Users turn this cap on a plant sprayer to choose between mist and jet, and take it off to clean it. The datum is the swirl insert's front face, on which the cap lands for mist; distances run backward.

- The insert's grooves and 2.2 mm swirl chamber need a flat cover with an orifice on the axis. About 1 ml should pass in half a second at 3 bar.
- Barrel thread: 11.46 mm over the crest, 10.5 mm at the root, pitch 1.25 mm, 5.5 turns between 12.7 and 5.8.
- O-ring, 8 × 1, on an 8.2 mm step, centred at 2.1. It must seal for the first full turn, and its grip holds the setting.
- The sprayer's shroud begins at 14.6.
- Pressure: up to 16 bar if the orifice blocks.
- Wet fingers.
- 300,000 a year; avoid unscrewing cores in the mould.

PP lets the cap strip off a threaded core, but only if the ridge is shallow. At 0.4 mm deep it overlaps the barrel's thread by about 0.28 mm a side, so it needs length: 5.5 turns give some 54 mm² of flank. At 16 bar the water pushes on the sealing bore with 1.6 × 74 = 118 N, or about 2 MPa on the flanks.

The sealing bore is 9.7 mm wide, which squeezes the O-ring by about a quarter. It runs back 4.3 mm from the face, so the ring is still inside after one turn of 1.25 mm. A taper leads the ring in when the cap goes back on.

The orifice is 0.6 mm wide and 0.7 mm long, then flares to 3.2 mm so that the mist cone doesn't touch it. The flow is to be tested.

Outside, the cap is 16 mm across at the rear and 15.3 mm long, with eight flutes for wet fingers. Its rear edge stops 0.7 mm short of the shroud.

The model, in CadQuery:

```python
"""Nozzle. z runs forward from its rear edge, so the brief's datum, the insert's face, lies at z = 13.9.

NOZZLE_FROM, NOZZLE_TIP, FACE_AT and NOSE_THREAD_AT count forward from a point in the barrel, 63.4 behind that face.
"""

import math
import cadquery as cq

DRAFT = 0.6  # the least that the moulds take
NOZZLE_FROM, NOZZLE_TIP, NOZZLE_R, NOZZLE_TIP_R, FLUTES = 49.5, 64.8, 8, 6, 8
ORIFICE_R = 0.3
FACE_AT = 63.4
GLAND_R = 4.85
NOSE_PITCH = 1.25
NOSE_CREST_R = 5.73
NOSE_CREST_W = 0.3
NOSE_THREAD_AT = 50.7
NOSE_TURNS = 5.5
NOZZLE_ROOT_R, NOZZLE_CREST_R = 5.85, 5.45  # only 0.4 strips off a core, so the thread is fine and long
NOSE_THREAD_END = NOSE_THREAD_AT + NOSE_TURNS * NOSE_PITCH


def lean(length, degrees=DRAFT):
    """How far a wall leans over a length."""
    return length * math.tan(math.radians(degrees))


def thread(root_r, crest_r, crest_w, pitch, z, turns, taper):
    """A right-hand ridge with flanks of 30 degrees, sunk a little into its wall; with taper it narrows as it rises."""
    sunk_r = root_r + math.copysign(0.2, root_r - crest_r)
    half = crest_w / 2 + lean(abs(sunk_r - crest_r), 30)
    corners = [(sunk_r, z - half), (crest_r, z - crest_w / 2), (crest_r, z + crest_w / 2), (sunk_r, z + half)]
    helix = cq.Wire.makeHelix(pitch, pitch * turns, root_r, cq.Vector(0, 0, z), angle=-taper)
    ridge = cq.Workplane("XZ").polyline(corners).close().sweep(cq.Workplane(obj=helix), isFrenet=True)
    return ridge.rotate((0, 0, 0), (0, 0, 1), 45)


def flank_gap(crest_w, overlap):
    """How far a nut's ridge lies behind the screw's when their flanks bear."""
    return crest_w + lean(overlap, 30) + 0.02


length, face, gland = NOZZLE_TIP - NOZZLE_FROM, FACE_AT - NOZZLE_FROM, NOSE_THREAD_END + 0.4 - NOZZLE_FROM

outline = (
    cq.Workplane("XZ")
    .moveTo(NOZZLE_R, 0)
    .radiusArc((NOZZLE_TIP_R, length), -75)
    .lineTo(1.6, length)
    .lineTo(ORIFICE_R, face + 0.7)
    .lineTo(ORIFICE_R, 0)
    .close()
)
tip = outline.vertices(cq.selectors.NearestToPointSelector((NOZZLE_TIP_R, 0, length)))
profile = outline.val().fillet2D(0.7, tip.vals())
nozzle = cq.Workplane("XZ").add(profile).toPending().revolve(360, (0, 0, 0), (0, 1, 0))

flute = cq.Solid.makeCone(1.2, 1.8, length)
flutes = cq.Workplane("XY").polarArray(NOZZLE_R + 0.35, 10, 360, FLUTES).eachpoint(lambda loc: flute.moved(loc))
nozzle = nozzle.cut(flutes)

# thread, lead-in for the O-ring, sealing bore
bore = (
    cq.Workplane("XZ")
    .polyline([
        (0, 0),
        (NOZZLE_ROOT_R, 0),
        (NOZZLE_ROOT_R - lean(gland), gland),
        (GLAND_R + 0.3, gland + 0.6),
        (GLAND_R + lean(face - gland), gland + 1.1),
        (GLAND_R, face),
        (0, face),
    ])
    .close()
    .revolve(360, (0, 0, 0), (0, 1, 0))
)
start = NOSE_THREAD_AT - NOZZLE_FROM - flank_gap(NOSE_CREST_W, NOSE_CREST_R - NOZZLE_CREST_R)
bore = bore.cut(thread(NOZZLE_ROOT_R, NOZZLE_CREST_R, NOSE_CREST_W, NOSE_PITCH, start, NOSE_TURNS, DRAFT))

result = nozzle.cut(bore)
```
